Two corners of a vehicle's lower body need a closing piece between the side and end skirts, 60 a year. Datum is the centre of the corner's arc, on top of the 6 mm chassis plate, with x and y pointing out of the vehicle. The skirts' faces lie 52 mm out in x and y, their ends stop 1 mm short of the datum lines, and their upper edge is 29 mm up. The plate reaches only 24 mm out in x and 23 mm in y; it has 5.5 mm holes at (10, −8) and (−8, 10), reached from below. A tinted pane, 2 mm thick and of 50 mm outer radius, is bonded on at 30 mm height, and a lidar looks across just above it. Expect knocks from feet and trolleys, indoors.

The visible face is a quarter cylinder of 52 mm radius, flush with both skirts. It overhangs the chassis plate by about 28 mm, so the piece needs a stiff floor: 4 mm thick, with a square foot reaching back over the screw holes. The wall is 3 mm and runs 5 mm below the floor.

The pane needs a seat at 30 mm. The wall thickens inwards to 6 mm at its top, of which the rounded outer edge leaves 4 mm flat for the glue, and two 13 mm bosses rise to the same height and support the pane's middle. Each boss has a 6 mm hole, 9.5 mm deep, for a hot-pressed M5 insert, so the cover is screwed on from below and shows no heads.

Overhanging lip, bosses and down-turned edge would need a costly mould for 60 pieces. Printed from nylon powder, they need neither draft nor supports, and PA12 takes knocks.

The model, in CadQuery:

```python
"""Corner cover."""

import cadquery as cq

BAND_TOP = 184
BAND_T = 2
BAND_LOW = BAND_TOP - BAND_T
PLATE_Z = 146
PLATE_T = 6
PLATE_TOP = PLATE_Z + PLATE_T

CORNER_R, CORNER_H, CORNER_SCREWS = 52, BAND_LOW - PLATE_TOP, [(10, -8, 0), (-8, 10, 0)]

shell = (
    cq.Workplane("XZ")
    .lineTo(CORNER_R - 3, 0)
    .lineTo(CORNER_R - 3, -5)
    .lineTo(CORNER_R - 2, -5)
    .tangentArcPoint((CORNER_R, -3), relative=False)
    .lineTo(CORNER_R, CORNER_H - 2)
    .tangentArcPoint((CORNER_R - 2, CORNER_H), relative=False)
    .lineTo(CORNER_R - 6, CORNER_H)
    .lineTo(CORNER_R - 3, CORNER_H - 6)
    .lineTo(CORNER_R - 3, 4)
    .lineTo(0, 4)
    .close()
    .revolve(90, (0, 0, 0), (0, 1, 0))
)

base = (
    cq.Workplane("XY")
    .box(34, 34, 4, centered=False)
    .edges("|Z")
    .fillet(4)
    .translate((-16, -16, 0))
)

posts = cq.Workplane("XY").pushPoints(CORNER_SCREWS).circle(13 / 2).extrude(CORNER_H)
screw_holes = cq.Workplane("XY").pushPoints(CORNER_SCREWS).circle(6 / 2).extrude(9.5)

result = shell.union(base).union(posts).cut(screw_holes)
```
